A small loudspeaker sits face down on a 3 mm aluminium plate in a robot's head and speaks through holes in it. Something has to go between the two; we need 5 a year. Centre everything on the speaker's axis. The speaker is 57 mm across, weighs 50 g and bears on a gasket 3.5 mm wide at its rim. At rest the cone's edge lies 0.35 mm behind the gasket's face; allow it 1 mm of stroke toward the plate. The sound holes fill a circle of 48 mm and must stay open. The speaker should not buzz against the plate, and neither speaker nor plate has screw holes for it. Indoors, at most 1 W of sound.

Laid straight on the plate, the cone would have 0.35 mm for a stroke of 1 mm and would strike it. A spacer of at least 0.65 mm is needed. I take 1 mm sheet, which leaves 0.35 mm in hand.

Rubber also keeps the rim from buzzing on the metal and seals it, so that sound from the back of the cone does not leak round the edge. With no screw holes, the ring is glued to the plate and the speaker's gasket to the ring; it carries only 50 g.

The outside is 57 mm, flush with the speaker, and the opening is 50 mm, so the gasket bears on its full 3.5 mm width. That also leaves 1 mm round the circle of sound holes. The ring is cut from sheet by laser; five a year do not justify a punch.

The model, in build123d:

```python
"""Speaker ring. It leaves room for the cone's stroke."""

import math
from types import SimpleNamespace as Sizes
from build123d import *

THREAD = {m: Sizes(pitch=p, core=c, clear=h, head=k, recess=r, key=s) for m, p, c, h, k, r, s in [
    (2.5, 0.45, 2.05, 2.9, 4.5, 5, 2), (3, 0.5, 2.5, 3.4, 5.5, 6, 2.5), (4, 0.7, 3.3, 4.5, 7, 8, 3),
    (5, 0.8, 4.2, 5.5, 8.5, 10, 4), (6, 1, 5, 6.6, 10, 11, 5), (8, 1.25, 6.8, 9, 13, 15, 6)]}
DRILL_POINT = 118
SPEAKER_D = 57  # outside diameter
SPEAKER_RIM = 3.5  # width of the gasket on the rim
SPEAKER_RING = 1
HIGH = (Align.CENTER, Align.CENTER, Align.MAX)


def plain(d, depth, places, blind=False):
    return Sizes(kind="plain", d=d, depth=depth, places=places, blind=blind)


def drill(*groups):
    """Cuts groups of holes into the part that is being built; each place looks out of its hole."""
    for g in groups:
        with Locations(*g.places):
            Cylinder(g.d / 2, g.depth, align=HIGH, mode=Mode.SUBTRACT)
            if g.kind == "tapped" and g.blind:
                Cylinder(THREAD[g.d].core / 2, g.drilled, align=HIGH, mode=Mode.SUBTRACT)
            if g.kind == "plain" and g.blind:
                with Locations((0, 0, -g.depth)):
                    Cone(0, g.d / 2, g.d / 2 / math.tan(math.radians(DRILL_POINT / 2)), align=HIGH, mode=Mode.SUBTRACT)
            if g.kind == "sunk":
                Cone(g.d / 2, g.mouth / 2, (g.mouth - g.d) / 2, align=HIGH, mode=Mode.SUBTRACT)
            if g.kind == "recessed":
                Cylinder(g.mouth / 2, g.sink, align=HIGH, mode=Mode.SUBTRACT)


def prism(face, z0, z1, mode=Mode.ADD, at=Location()):
    extrude(at * Pos(0, 0, z0) * face, amount=z1 - z0, dir=Plane(at).z_dir, mode=mode)


def make_plate(face, t, *holes):
    with BuildPart() as part:
        prism(face, 0, t)
        drill(*holes)
    return part.part


SPEAKER_RING_OUTLINE, SPEAKER_OPENING = Face(Wire.make_circle(SPEAKER_D / 2)), plain(SPEAKER_D - 2 * SPEAKER_RIM, SPEAKER_RING, [Pos(0, 0, SPEAKER_RING)])

result = make_plate(SPEAKER_RING_OUTLINE, SPEAKER_RING, SPEAKER_OPENING)
```
